This part closes the rear of a robot's connector box and carries its three sockets. Positions are (across, up) from the middle of the box end at floor level, in mm. Across is positive to the right, seen from outside.

- Box end: about 160 wide and 128 high, open inside from -64 to 64 and from 18 to 110. M4 threads at ±71 across, at heights 10, 64 and 118.
- Two 42-pin sockets, centred at (-15, 64) and (45, 64). The first carries the motors' 220 V, so the plate must be earthed through the box. Each has a body of 34 x 58 that passes through, a 43 x 93 flange outside, and four M4 screws at ±16 and ±41.5 from its centre. The screws reach 4 mm past the flange.
- One round socket with an M16 x 1 thread at (-55, 84).
- Nuts behind the plate can't be reached once the cables are on.
- A plug is pushed home by hand with up to 150 N.
- Spatter and grinding dust; 400 a year.

Because nobody can hold nuts behind it, the plate has to carry the threads itself, and that sets the thickness. In 4.76 mm S235, an M4 thread has 6.8 turns, of which the socket screws fill 5.7, and the M16 x 1 thread 4.8. Thin sheet would need inserts. The same thickness makes a 150 N push harmless.

The outline is laser-cut at 160 x 125 mm with 6 mm corners, and runs from 2 to 127 mm above the floor, so it stays clear of the ground. Two windows of 35 x 60 mm give the socket bodies 0.5 mm at each side and 1 mm at each end; the 43 x 93 flanges cover them. Six Ø4.5 holes match the box.

The socket threads are drilled and tapped in a jig after cutting. Paint protects the steel, but all over it would clog the threads and part the plate from the box's earth, and a fault at the 220 V socket could then make the plate live. So the threads and the whole back are masked before painting. The box's designer is asked to keep the box end bare too wherever the plate lies on it, a rim 16 to 17 mm wide round the opening. Bare rings round the screws would not do: the paint beside them would hold the two faces apart, and the plate is too stiff to close the gap. A thin film of grease keeps rust off the bare faces.

CAD program (build123d, mm):

```python
"""Socket plate. y runs across and z up from the floor, as in the brief; x points out of the box, whose end is at x = 287."""

import math
from typing import NamedTuple
from build123d import *

X = Vector(1, 0, 0)
Z = Vector(0, 0, 1)
CUT = Mode.SUBTRACT


class Round(NamedTuple):
    """A circle that an outline wraps."""
    x: float
    y: float
    r: float


class Holes(NamedTuple):
    """Like holes. The points are the mouths, or the seats of the heads; way points out of the metal."""
    points: list
    way: Vector
    d: float
    depth: float
    pitch: float = 0  # tapped if given
    sink: tuple = ()  # counterbore or spot face: diameter, height
    through: bool = True
    lie: Vector | None = None  # dowel slots along this, if given


def tapped(points, way, m, depth, through=False, sink=(), pitch=0):
    return Holes([Vector(p) for p in points], way, m, depth, pitch or PITCH[m], sink, through)


def clear(points, way, m, depth, sunk=0):
    return Holes([Vector(p) for p in points], way, CLEARANCE[m], depth, 0, (HEAD[m] + 1, sunk) if sunk else ())


def under(holes, m, depth, through=False):
    """The threads that the screws through these holes go into."""
    return tapped([p - holes.way * holes.depth for p in holes.points], holes.way, m, depth, through)


PITCH = {2.5: 0.45, 3: 0.5, 4: 0.7, 5: 0.8, 6: 1, 8: 1.25, 10: 1.5, 12: 1.75}
CLEARANCE = {2.5: 2.9, 3: 3.4, 4: 4.5, 5: 5.5, 6: 6.6, 8: 9, 10: 11, 12: 13}
HEAD = {2.5: 4.5, 3: 5.5, 4: 7, 5: 8.5, 6: 10, 8: 13, 10: 16}
PLATE = 4.76
BOX_HALF, BOX_END, BOX_H = 80, 287, 128
SOCKET_PLATE_HOLES = clear([(BOX_END + PLATE, y, z) for y in (-71, 71) for z in (10, 64, 118)], X, 4, PLATE)
INLETS_Y, INLET_Z, INLET_CUT, INLET_SCREWS = (-15, 45), 64, (35, 60), (16, 41.5)  # bulkhead housings of size 10B, for hoods 57 wide over their levers
INLET_HOLES = clear([(BOX_END + PLATE + 4, y + i * INLET_SCREWS[0], INLET_Z + j * INLET_SCREWS[1]) for y in INLETS_Y for i in (-1, 1) for j in (-1, 1)], X, 4, 4)
INLET_THREADS = under(INLET_HOLES, 4, PLATE, True)
FEEDER_INLET = tapped([(BOX_END + PLATE, -55, 84)], X, 16, PLATE, True, pitch=1)


def end(x):
    """Sketch in y and z; it looks toward +x."""
    return Plane.YZ.offset(x)


def outline(corners, inset=0):
    """A face through corners (x, y) or (x, y, radius) and round Rounds, drawn in by inset."""
    if sum(a[0] * b[1] - a[1] * b[0] for a, b in zip(corners, [*corners[1:], corners[0]])) < 0:
        corners = corners[::-1]
    wrap = [c.r if isinstance(c, Round) else 0 for c in corners]
    spots, ways, turns = [Vector(*c[:2]) for c in corners], [], []
    for k in range(len(corners)):
        run = spots[k] - spots[k - 1]
        ways.append(run.normalized().rotate(Axis.Z, math.degrees(math.asin((wrap[k - 1] - wrap[k]) / run.length))))
    for corner, spot, r, a, b in zip(corners, spots, wrap, ways, [*ways[1:], ways[0]]):
        if r:
            turns.append((spot + a.cross(Z) * (r - inset), a, spot + b.cross(Z) * (r - inset)))
            continue
        angle = math.atan2(a.cross(b).Z, a.dot(b))
        spot -= (a + b).cross(Z) * inset / (1 + a.dot(b))
        reach = max(corner[2] - inset * math.copysign(1, angle), min(corner[2], 3)) * math.tan(abs(angle) / 2) if len(corner) > 2 else 0
        turns.append((spot - a * reach, a, spot + b * reach))
    edges = []
    for k, (start, way, stop) in enumerate(turns):
        edges.append(Edge.make_line(turns[k - 1][2], start))
        if (stop - start).length > 1e-6:
            edges.append(Edge.make_tangent_arc(start, way, stop))
    return Face(Wire(edges))


def oblong(x0, x1, y0, y1, r=0):
    return [(x, y, r) if r else (x, y) for x, y in ((x0, y0), (x1, y0), (x1, y1), (x0, y1))]


def along(face, x0, x1, mode=Mode.ADD):
    extrude(end(x0) * face, x1 - x0, dir=X, mode=mode)


def rod(d, at, way, length):
    return Solid.make_cylinder(d / 2, length, Plane(origin=at, z_dir=way))


def drill(*patterns):
    tools = []
    for h in patterns:
        for p in h.points:
            tools.append(rod(h.d, p + h.way * 0.3, -h.way, h.depth + 0.3))
            if h.pitch and not h.through:
                tools.append(rod(round(h.d - h.pitch + 0.01, 1), p, -h.way, h.depth + 2 * h.pitch))
            if h.sink:
                tools.append(rod(h.sink[0], p, h.way, h.sink[1]))
    add(tools, mode=CUT)


wide, high = INLET_CUT[0] / 2, INLET_CUT[1] / 2
with BuildPart() as plate:
    along(outline(oblong(-BOX_HALF, BOX_HALF, 2, BOX_H - 1, 6)), BOX_END, BOX_END + PLATE)  # the back, at BOX_END, earths the plate: it and the threads get no paint
    for y in INLETS_Y:
        along(outline(oblong(y - wide, y + wide, INLET_Z - high, INLET_Z + high, 3)), BOX_END, BOX_END + PLATE, CUT)
    drill(SOCKET_PLATE_HOLES, INLET_THREADS, FEEDER_INLET)

result = plate.part
```
